Design the spindle of a hand-turned indexing head. It carries a chuck or faceplate and must let a 55 mm bar through. Distances are from the housing's front thrust face, which is 209 mm across.

Behind it: a 120 mm cast-iron bore from 0 to 25 mm, with an oil feed at 13; two clamp shoes 22 mm wide, centred at 38, closing on 104 mm; and a notched plate seating at 50, with a 70 mm bore and six M8 screws on an 88 mm circle. A thrust plate screwed to the back of the notched plate bears on the housing's rear thrust face, 200 mm across, at 73, with 0.015 mm of float. The spindle goes in from the front.

Ahead: the chuck's back face at 19 mm, with a 120 mm register 16 mm deep and three M10 bolts on 190.5 mm, reaching 15 mm past that face. The chuck needs 0.1 mm of movement all round for trimming. A vernier with an inner radius of 106.3 mm needs one-degree lines beside it.

Jaw tips at 143 mm take 2 kN sideways; the shoes hold 100 N m. Expect coolant and chips. Yearly need: 600.

Every diameter behind the flange steps down, 120, 104, then 70 mm, because the spindle enters from the front and each must pass the 120 mm bore. It is sand cast in GJL-300 and stress relieved. Iron runs well on an oiled iron bore at hand speed, and 600 a year pays for the pattern.

The journal is ground 0.01 mm under the bore. Less its oil groove, wheel relief and chamfer, 18 mm of length bears: 2,000 / (120 × 18) = 0.9 MPa. So short a journal can't hold the spindle square, which is why the flange is 212 mm across and bears on the whole thrust face. The flange can only push, so the thrust plate at the rear keeps its other side from lifting; the two faces together hold the spindle square.

The flange is 19 mm thick, so the chuck bolts end 4 mm short of the housing. The spigot is 119.8 mm, leaving the 0.1 mm for trimming. The flange's rim carries 360 lines, longer at every fifth and tenth degree, 0.3 mm from the vernier.

A 62 mm bore clears the bar and leaves 21 mm of wall under the shoes.

The part in CadQuery (millimetres):

```python
"""Spindle. Z runs forward along its axis, from the housing's back face; the front thrust face, from which the brief measures, is at Z = 80 (FRONT)."""

import cadquery as cq

SCREWS = {4: (0.7, 4.5, 7, 3), 5: (0.8, 5.5, 8.5, 4), 6: (1, 6.6, 10, 5), 8: (1.25, 9, 13, 6), 10: (1.5, 11, 16, 8)}
EDGE = 0.5
FRONT = 80
SLOPE = 25
ROOM_Z = 55
OILER_Z = 67
OIL_DEEP = 1
FEED_D = 4
FLANGE_R, NOSE = 106, 99
BORE_R, JOURNAL_R, BRAKE_R, PILOT_R, PILOT_L = 31, 60, 52, 35, 5
JOURNAL_FIT, PILOT_FIT = JOURNAL_R - 0.005, PILOT_R - 0.003  # the housing is honed to the ground journal
RELIEF_W, RELIEF_DEEP = 2, 0.3  # undercuts for the grinding wheel
SPIGOT_R, SPIGOT_L = 59.9, 12
BOLT_R, BOLT_AT = 95.25, 40
TICK_W, TICK_DEEP = 0.3, 0.2
MASTER_Z = 16
MASTER_T = 14
MASTER_BOLT_R = 44


def rod(r, z0, z1, edge=EDGE):
    return [(r - edge, z0), (r, z0 + edge), (r, z1 - edge), (r - edge, z1)]


def bore(r, z0, z1):
    return [(r + EDGE, z0), (r, z0 + EDGE), (r, z1 - EDGE), (r + EDGE, z1)]


def undercut(r, z):
    """The end of a ground diameter at the shoulder z."""
    return [(r, z - RELIEF_W), (r - RELIEF_DEEP, z - RELIEF_W / 2), (r - RELIEF_DEEP, z)]


def tapped(places, d, depth):
    """A blind thread, drilled three pitches deeper."""
    pitch = SCREWS[d][0]
    thread = places.circle(d / 2).extrude(depth)
    drill = places.circle((d - pitch) / 2).extrude(depth + 3 * pitch)
    return thread.union(drill)


SHOULDER = MASTER_Z + MASTER_T
PILOT = rod(PILOT_FIT, SHOULDER - PILOT_L, SHOULDER)[:2]
BRAKE = [*rod(BRAKE_R - 0.01, SHOULDER, ROOM_Z, 1)[:2], (BRAKE_R - 0.01, ROOM_Z), *rod(JOURNAL_FIT, ROOM_Z, FRONT, 1)[:2]]
SPINDLE_REAR = [*PILOT, *undercut(PILOT_FIT, SHOULDER), *BRAKE, *undercut(JOURNAL_FIT, FRONT), (FLANGE_R, FRONT)]
SPINDLE_NOSE = [(FLANGE_R, NOSE - EDGE), (FLANGE_R - EDGE, NOSE), (SPIGOT_R, NOSE), (SPIGOT_R, NOSE + SPIGOT_L - EDGE), (SPIGOT_R - EDGE, NOSE + SPIGOT_L)]
SPINDLE_BORE = bore(BORE_R, SHOULDER - PILOT_L, NOSE + SPIGOT_L)
TICK_LENGTHS = [10 if angle % 10 == 0 else 8 if angle % 5 == 0 else 6 for angle in range(360)]

spindle = (
    cq.Workplane("XZ")
    .polyline(SPINDLE_REAR + SPINDLE_NOSE + SPINDLE_BORE[::-1])
    .close()
    .revolve(360, (0, 0), (0, 1))
)

oil_groove = (
    cq.Workplane("XY", origin=(0, 0, OILER_Z - FEED_D / 2))
    .circle(JOURNAL_R + 10)
    .circle(JOURNAL_R - OIL_DEEP)
    .extrude(FEED_D)
)
spindle = spindle.cut(oil_groove)

bolt_holes = (
    cq.Workplane("XY", origin=(0, 0, FRONT))
    .polarArray(BOLT_R, BOLT_AT, 360, 3)
    .circle(10 / 2)
    .extrude(NOSE - FRONT)
)
spindle = spindle.cut(bolt_holes)

master_bolts = cq.Workplane("XY", origin=(0, 0, SHOULDER)).polarArray(MASTER_BOLT_R, SLOPE, 360, 6)
spindle = spindle.cut(tapped(master_bolts, 8, 17))

ticks = []
for angle, long in enumerate(TICK_LENGTHS):  # a tick for each degree
    tick = (
        cq.Workplane("XY", origin=(0, 0, FRONT))
        .transformed(rotate=(0, 0, angle))
        .polyline([(FLANGE_R - TICK_DEEP, 0), (FLANGE_R + TICK_DEEP, -TICK_W), (FLANGE_R + TICK_DEEP, TICK_W)])
        .close()
        .extrude(long)
    )
    ticks.append(tick.val())
spindle = spindle.cut(cq.Compound.makeCompound(ticks))

result = spindle
```
